The rear wing of a drone plugs into a 42 mm tube that crosses the hull, and on each side a lengthwise web hands that tube's load to two frames. At 3 g each web takes about 700 N upward. With x from the centre line, y from the nose and z from the floor, the web's middle plane is x 71, and the tube crosses it at y 2150, z 526, swept back by 5°. The frames' facing sides are at y 2046 and 2300; they are 6 mm thick plywood and have slots for tongues at z 512 to 542. The space is dry inside the hull but can turn damp. 100 webs a year serve 50 aircraft.

With 700 N to carry, 6 mm plywood is enough. The tube bears on 42 × 6 mm, which is 2.8 MPa. The nearer frame takes 59% of the load, so its 30 × 6 mm tongue shears at about 2.3 MPa. Metal would add weight behind the centre of gravity for no need.

The web is laser-cut and sealed with epoxy varnish. It runs from z 470 to 585, which leaves over 34 mm of wood above and below the tube.

A laser cuts square to the sheet, but the tube crosses at 5°. The hole is therefore a slightly long ellipse that lets the slanted tube through, and glue fills the difference. Behind the tube, where the web only links it to the rear frame, a window of about 70 × 71 mm with 20 mm corners saves weight. The tongues pass right through both frames and are bonded.

The model, in OpenSCAD:

```openscad
// Rear spar web, built lying flat: its x is the aircraft's y from the nose, its y the height z from the floor, and its z = 0 the web's middle plane at x 71.

$fn = 96;

CAMBER = 0.03; // the aerofoil's mean line
CAMBER_AT = 0.4;

// The wing at the spar's two ends: x, nose, chord
rows = [[1105, 2150, 279], [2080, 2260, 191]];
point = [330, 2003, 527];
incidence = 3.5;
slope = 0.55;
spar = [[1105, 2245], [2080, 2335]];
sleeve = 42;

// Frames at the ends of the bay: front, thickness
FRAMES = [[2040, 6], [2300, 6]];
PLY = 6;
TENON = 30;
WEB_TENON = 527;
REAR_WEB_EDGES = [470, 585];

x = 71; // the web's middle
thickness = PLY;
low = REAR_WEB_EDGES[0];
high = REAR_WEB_EDGES[1];

function frame_back(k) = FRAMES[k][0] + FRAMES[k][1];

// From the back of a frame to the front of the next.
front = frame_back(0);
back = FRAMES[1][0];

function chord_z(x, y) =
    point[2] + (x - point[0]) * tan(slope) - (y - point[1]) * tan(incidence);

// Height of the mean line over the chord line at u of the chord.
function mean_line(u, chord) =
    CAMBER * chord * (1 - pow((u - CAMBER_AT) / (u < CAMBER_AT ? CAMBER_AT : 1 - CAMBER_AT), 2));

// The spar's axis at one of its ends, midway between the skins.
function midway(i) =
    let (x = spar[i][0], y = spar[i][1], nose = rows[i][1], chord = rows[i][2])
    [x, y, chord_z(x, y) + mean_line((y - nose) / chord, chord)];

// A rectangle in plan, with round corners.
module slab(x0, x1, y0, y1, radius) {
    translate([x0 + radius, y0 + radius])
        offset(r = radius)
            square([x1 - x0 - 2 * radius, y1 - y0 - 2 * radius]);
}

// The slot that lets a tube on the spar's axis through a plate in side view.
module slanted_hole(x, thickness, d) {
    a = midway(0);
    b = midway(1);
    way = (b - a) / norm(b - a);
    at = a + way * ((x - a[0]) / way[0]);
    lean = norm([way[1], way[2]]) / way[0];
    translate([at[1], at[2]])
        rotate(atan2(way[2], way[1]))
            scale([d / 2 / way[0] + thickness / 2 * lean + 0.05, d / 2 + 0.15])
                circle(r = 1);
}

module web() {
    linear_extrude(height = thickness, center = true)
        difference() {
            union() {
                slab(front, back, low, high, 2);
                // Tenons through the frames at both ends of the bay
                translate([FRAMES[0][0], WEB_TENON - TENON / 2])
                    square([frame_back(1) - FRAMES[0][0], TENON]);
            }
            slanted_hole(x, thickness, sleeve);
            slab(back - 95, back - 25, low + 22, high - 22, 20);
        }
}

web();
```
